Crews couple carts by hand right behind this tug, and a wall must keep their hands out of its electrics while letting cooling air in; 50 a year. From the centre line and the ground, it meets the hull's rear face at M6 threads 80 and 235 mm either side, 684 mm up, and a frame hoop 175 mm further forward at threads 403.5 mm either side, 770 and 1030 mm up. It carries a 600 x 220 mm radiator with two fans, 7.6 kg in all, centred 1000 mm up with M6 screws at ±283 and ±85 mm, the blades about 85 mm in from the wall's outer face. A master switch (0, 830), a sounder (-142, 840), a stop button's bracket with its cable (-135, 745) and a loom (150, 794) also pass through or mount on it, in rain; minus is the tug's left. The switch has a 40 mm neck and the sounder a 12 mm plug, and each is held by M5 screws 42 mm either side of its middle. A hood covers the wall, with its sides 420 mm off the centre line and its underside 1156 mm up over the hull's rear face and 1275 mm up at the hoop; over the hull's rear face its sides draw in from 880 mm up, to 360 mm off the centre line at the underside.

One sheet of 2 mm DC01, laser-cut, folded and powder-coated, does for wall, grille and wings. Every opening comes from the same cut, which suits 50 a year.

The hoop stands 175 mm further forward, so each side folds into a wing that runs to it and ends in a flange for two screws. The wings close the sides and brace the wall under the radiator's weight. Up to 880 mm from the ground the hood stands 68 mm outboard of the wall's edge, so a hand can pass round the wall. Wings that ended at 1122 mm, just below the wall's top, would let it on to the fans' open fronts, for the hood would lie 34 mm above them at the wall and 153 mm at the hoop. So each wing's top edge follows the hood 15 mm below it: it stands 1146 mm up beside the wall, 1236 mm where the hood folds, 113 mm further forward, and 1260 mm at the hoop. A straight edge would leave 33 mm at that fold. The flange's top falls 15 mm outward, as the hood does there.

Over the wall's own top, 1132 mm up, the hood leaves 24 mm, or 19 mm square to its slope, and the gaps over wings and flanges are narrower. ISO 13857 asks for 120 mm between a slot of 12 to 20 mm and moving parts; the fans' open fronts lie 130 mm ahead of the wall, so a hand is stopped short of them. A 25 mm lip stiffens the wall's top edge, and the foot laps the hull behind four screws.

The grille has 70 slots of 94 x 8 mm, 0.052 m² in all, in front of the radiator's core. A slot of 8 mm stops a finger well short of blades 85 mm away. The switch gets a 42 mm hole, and the two cable ways get 40 mm holes for grommets.

The model, in CadQuery:

```python
"""Rear wall. It keeps hands out of the electrics, for which its wings rise to just below the hood. Its wings are screwed to the rear hoop, and the radiator stands between its grille and the fans.

x runs aft from midway between the axles, and the hull's rear face lies at x = 690; y runs to the tug's right from the centre line, and z up from the ground.
"""

import math
import cadquery as cq

LEFT, RIGHT = -1, 1
SIDES = (LEFT, RIGHT)
CLEAR = {3: 3.4, 4: 4.5, 5: 5.5, 6: 6.6, 8: 9, 10: 11, 12: 13.5, 14: 15.5, 16: 17.5}  # ISO 273 holes
SKIN = 2
SIDE_Y = 422
FRAME_Y = SIDE_Y - SKIN
HULL_X = 690
DECK_Z = 700
HOOP = 30
HOOP_NUT_HEAD = (13, 1.5)  # the hood touches the hoops only at these heads
HOOP_FACE = FRAME_Y - HOOP_NUT_HEAD[1]
HOOP_Y = HOOP_FACE - HOOP / 2
HOOP_X = (-1010, -85, 500)
REAR_WALL_SCREWS, REAR_WALL_WAY = [(y, 684) for y in (-235, -80, 80, 235)], (150, 794)
REAR_WALL_Y = 350
REAR_WALL_TOP = 1130
STAY_Z = (770, 1030)
MASTER_AT = (0, 830)
MASTER_HOLE = 42
MASTER_SCREWS = [(-42, 0), (42, 0)]
TAIL_STOP_AT = (-135, 745)
SOUNDER_AT = (-142, 840)
FAN_Z = 1000
RADIATOR_SCREWS = (566, 170)
GRILLE_SLOT = (94, 8)
HOOD_LINE = [(684, 1161), (577, 1251), (515, 1275)]  # x and z of the hood's underside over a wing; it folds at the middle one
HOOD_GAP, HOOD_FALL = 15, 15  # the wings stay so far below the hood, which falls so far across their flanges


def corners(length, width, x=0, y=0):
    return [(x + i * length / 2, y + j * width / 2) for i in (-1, 1) for j in (-1, 1)]


def drill(body, spots, d, x, depth=10):
    """The body with holes along x, at spots (y, z) and half the depth to each side of x."""
    return body.cut(cq.Workplane("YZ", origin=(x, 0, 0)).pushPoints(spots).circle(d / 2).extrude(depth / 2, both=True))


def rim_of(corner_list):
    return list(zip(corner_list, corner_list[1:] + corner_list[:1]))


def normal_of(facet):
    return sum((a.cross(b) for a, b in rim_of(facet)), cq.Vector()).normalized()


def shared_edge(one, other):
    """The numbers of the edges along which two facets meet, or None."""
    for i, (a, b) in enumerate(rim_of(one)):
        way = (b - a).normalized()
        for j, ends in enumerate(rim_of(other)):
            low, high = sorted((p - a).dot(way) for p in ends)
            if all((p - a).cross(way).Length < 1e-4 for p in ends) and min(high, (b - a).Length) - max(low, 0) > 1:
                return i, j


def set_back(facet, backs):
    """The facet with each edge moved inward to where its bend begins."""
    n, ways = normal_of(facet), [(b - a).normalized() for a, b in rim_of(facet)]
    return [p + (ways[k] * backs[k - 1] - ways[k - 1] * backs[k]) * (1 / ways[k - 1].cross(ways[k]).dot(n)) for k, p in enumerate(facet)]


def polygon_face(points):
    return cq.Face.makeFromWires(cq.Wire.makePolygon(points, close=True))


def folded(facets, t, out, r=None):
    """Sheet of thickness t on the side "out" of the first facet; each further facet hangs on an earlier one by a bend of inside radius r."""
    r = r or t
    facets = [[cq.Vector(*p) for p in facet] for facet in facets]
    if normal_of(facets[0]).dot(cq.Vector(*out)) < 0:
        facets[0].reverse()
    backs, bends = [[0] * len(facet) for facet in facets], []
    for j, child in enumerate(facets[1:], 1):
        i = next(i for i in range(j) if shared_edge(facets[i], child))
        (a, b), (c, d) = (rim_of(f)[k] for f, k in zip((facets[i], child), shared_edge(facets[i], child)))
        if (b - a).dot(d - c) > 0:
            child.reverse()
        k, m = shared_edge(facets[i], child)
        n1, n2, way = normal_of(facets[i]), normal_of(child), (b - a).normalized()
        radius = r if n2.dot(way.cross(n1)) > 0 else -r - t
        backs[i][k] = backs[j][m] = abs(radius) * math.tan(n1.getAngle(n2) / 2)
        bends.append((i, k, j, m, n1, n2, radius))
    flats = [set_back(facet, back) for facet, back in zip(facets, backs)]
    sheet = cq.Workplane()
    for flat in flats:
        sheet = sheet.union(cq.Workplane(obj=cq.Solid.extrudeLinear(polygon_face(flat), normal_of(flat) * t)))
    for i, k, j, m, n1, n2, radius in bends:
        (a, b), (c, d) = rim_of(flats[i])[k], rim_of(flats[j])[m]
        way = (b - a).normalized()
        start, end = a + way * max((d - a).dot(way), 0), b + way * min((c - b).dot(way), 0)
        section = polygon_face([start, end, end + n1 * t, start + n1 * t])
        centre = start - n1 * radius
        bend = cq.Solid.revolve(section, math.degrees(n1.getAngle(n2)), centre, centre + n1.cross(n2).normalized())
        sheet = sheet.union(cq.Workplane(obj=bend))
    return sheet


def moved(spots, by):
    return [(x + u, y + v) for u, v in by for x, y in spots]


RADIATOR_SPOTS = corners(*RADIATOR_SCREWS, 0, FAN_Z)
GROMMET_HOLE = 40

x, y, top, foot, stay = HULL_X, REAR_WALL_Y, REAR_WALL_TOP, DECK_Z - 32, HOOP_X[2] + HOOP / 2
facets = [[(x, -y, foot), (x, y, foot), (x, y, top), (x, -y, top)], [(x, 6 - y, top), (x, y - 6, top), (x - 25, y - 6, top), (x - 25, 6 - y, top)]]
for s in SIDES:
    on_wing = lambda u, z: (u, s * (y + (x - u) * (HOOP_Y - 20 - y) / (x - stay)), z)
    low, edge = DECK_Z + 6, s * (HOOP_Y + 13)
    outline = [(x, low), (x, top - 8), (HOOD_LINE[0][0], top - 8), *[(u, z - HOOD_GAP) for u, z in HOOD_LINE], (stay, low)]  # a notch keeps the wing clear of the lip's bend
    wing = [on_wing(*p) for p in outline]
    facets += [wing, [wing[-1], wing[-2], (stay, edge, wing[-2][2] - HOOD_FALL), (stay, edge, low)]]

wall = folded(facets, SKIN, (1, 0, 0))
wall = drill(wall, REAR_WALL_SCREWS + RADIATOR_SPOTS, CLEAR[6], x)
wall = drill(wall, [(s * HOOP_Y, z) for s in SIDES for z in STAY_Z], CLEAR[6], stay)
wall = drill(wall, [REAR_WALL_WAY, TAIL_STOP_AT], GROMMET_HOLE, x)
wall = drill(wall, moved(MASTER_SCREWS, [MASTER_AT, SOUNDER_AT]), CLEAR[5], x)
wall = drill(wall, [MASTER_AT], MASTER_HOLE, x)
wall = drill(wall, [SOUNDER_AT], 14, x)
grille = (
    cq.Workplane("YZ", origin=(x, 0, FAN_Z))
    .rarray(GRILLE_SLOT[0] + 10, GRILLE_SLOT[1] + 6, 5, 14)
    .slot2D(*GRILLE_SLOT)
    .extrude(SKIN)
)
wall = wall.cut(grille)

result = wall
```
